This insulating block holds the contacts of a safety switch, 24 V and 2 A, in two sets centred 12 mm above and below its middle. Depths are forward from a vertical rod axis.

In each set a carrier 6 wide and 19 high, reaching from -3.2 to 11.5, slides 3.5 mm, its middle going from 2 below the set's centre to 1.5 above. Behind depth 3.3 it is open over its middle 14 mm. A return spring 5.5 across stands on the axis, its foot 3 below the set's centre; in the upper set a 3 mm rod passes through it and stands on the lower carrier. Each carrier moves two bridges, 22 long. A lid welded into the front of their channel reaches back to depth 11.8 and keeps the carriers in.

Eight L-shaped terminals, 6.5 wide and 1.2 thick, sit 7.7 to each side. Their legs' inner faces lie 8.7 above and below each set's centre, and end in tongues 3.5 wide. Their screw pads' faces are at depth 17.7.

The housing is 36 wide inside, and wires run down both sides. It offers 1.8 pilot holes at ±15.3, mid-height, on bosses at depth 1.3, and ribs at -5.5. It gets warm beside a coil. 30,000 a year.

Eight live parts need fixed places and insulation between them, in warm air. Flame-retardant glass-filled PBT suits that, and one moulding forms the walls between them. Every pocket opens to the front, so the mould needs no slides.

The block is 26 mm wide over its chambers, 46.2 high and 15.2 deep, or 26.7 deep with its spine and ribs, and has two ears for the screws. Each of its four chambers takes a pair of terminals and one bridge, with 0.3 mm at the bridge's ends. The terminals' tongues pass through slots of 3.6 x 1.3 in a 3 mm floor and can be staked behind it.

A channel down the middle, 7.0 mm wide and narrowing to about 6.6 with draft, guides both carriers. A spine behind it reaches the housing's ribs. In the channel, shelves 2 mm thick carry the return springs and leave a 3.6 mm gap for the rod. Ribs between the terminals stand 3.5 mm in front of the pads and keep wire ends apart.

The part in build123d (millimetres):

```python
"""Contact block."""

from functools import cache
from math import radians, tan
from build123d import *

DRAFT, FULL_DRAFT = 0.6, 1
STROKE, OVERRUN = 3, 0.5  # of rod and carriers, and what they may go below their rest
ROD_D = 3
SET_PITCH = 24
BLOCK_WALL = 1.2
EAR_X = 15.3
SPINE = (-22.5, 19)
BLOCK_BACK = -1.3
CHAMBER_FLOOR = -4.3
PAD_Y = -17.7
CHAMBER_W = 22.6
SPINE_Y = 5.5
CARRIER_W = 6
WINDOW_H = 14
CONTACT_X = 7.7
TIP_H = 0.6
WIPE = 1
TERMINAL_T = 1.2
TONGUE_W = 3.5
LEG_AT = STROKE / 2 + WINDOW_H / 2 + 2 * TIP_H - WIPE  # a terminal's contact face, from the middle of its set
SHELF_AT, SHELF_T = -WINDOW_H / 2 + STROKE / 2 + OVERRUN, 2
CUT, ASIDE = Mode.SUBTRACT, Mode.PRIVATE


def drafted(sketch, plane, depth, draft=DRAFT):
    """The sketch on that plane, narrowing as it is drawn out along the plane's normal."""
    return plane * extrude(sketch, depth, dir=(0, 0, 1), taper=draft, mode=ASIDE)


def along_y(sketch, y0, y1, draft=DRAFT):
    """The sketch (x, z) at y0, narrowing towards y1."""
    plane = Plane.XZ.offset(-y0)
    solid = drafted(sketch, plane, abs(y1 - y0), draft)
    return solid if y1 < y0 else solid.mirror(plane)


def rounds(places, d):
    with BuildSketch() as sketch:
        with Locations(*places):
            Circle(d / 2)
    return sketch.sketch


def panes(*spans, r=0.5):
    """Rounded rectangles (x0, x1, y0, y1), each with its mirror image in x."""
    with BuildSketch() as sketch:
        for x0, x1, y0, y1 in spans:
            with Locations(*{(side * (x0 + x1) / 2, (y0 + y1) / 2) for side in (-1, 1)}):
                RectangleRounded(x1 - x0, y1 - y0, r)
    return sketch.sketch


@cache
def make_block():
    """Four chambers, each for a pair of terminals, across a channel for the two carriers; z is up from mid-height, and y runs backward from the rod's axis, so a depth of 17.7 is y = -17.7"""
    sets, leg, channel = (-SET_PITCH / 2, SET_PITCH / 2), LEG_AT + TERMINAL_T, CARRIER_W / 2 + 0.3
    half_w, half_h, front = CHAMBER_W / 2 + BLOCK_WALL + 0.5, SET_PITCH / 2 + leg + BLOCK_WALL, PAD_Y + TERMINAL_T
    grow = (CHAMBER_FLOOR - front) * tan(radians(DRAFT))
    with BuildPart() as block:
        add(along_y(panes((-half_w, half_w, -half_h, half_h), r=1), BLOCK_BACK, front))
        add(along_y(panes((-channel - 1.8, channel + 1.8, *SPINE), r=0.5), BLOCK_BACK, SPINE_Y))
        add(along_y(panes((-EAR_X - 2.4, EAR_X + 2.4, -3, 3), r=2), BLOCK_BACK, CHAMBER_FLOOR))
        add(along_y(panes(*[(channel + 1.1, half_w - 0.4, z - 0.75, z + 0.75) for z in (*sets, 0)]), front, PAD_Y - 3.5, FULL_DRAFT))
        for z in sets:
            for low, high in ((z + 1.8, z + leg), (z - leg, z - 1.8)):
                add(along_y(panes((-CHAMBER_W / 2 - grow, CHAMBER_W / 2 + grow, low - grow, high + grow), r=0.3), front, CHAMBER_FLOOR), mode=CUT)
        with BuildPart(mode=CUT):
            add(along_y(panes((-channel - 0.2, channel + 0.2, -half_h - 2, half_h + 2)), front, SPINE_Y - 2))
            shelves = panes(*[(ROD_D / 2 + 0.3, channel + 1, z + SHELF_AT - 0.05, z + SHELF_AT + SHELF_T + 0.05) for z in sets], r=0.3)
            add(along_y(shelves, SPINE_Y - 2, -3), mode=CUT)
        with BuildSketch(Plane.XZ.offset(-BLOCK_BACK)):
            with Locations(*[(0, z) for z in sets]):
                with GridLocations(2 * CONTACT_X, 2 * LEG_AT + TERMINAL_T, 2, 2):
                    Rectangle(TONGUE_W + 0.1, TERMINAL_T + 0.1)
            add(rounds([(-EAR_X, 0), (EAR_X, 0)], 2.4))
        extrude(amount=BLOCK_BACK - CHAMBER_FLOOR, mode=CUT)
    return block.part


result = make_block()
```
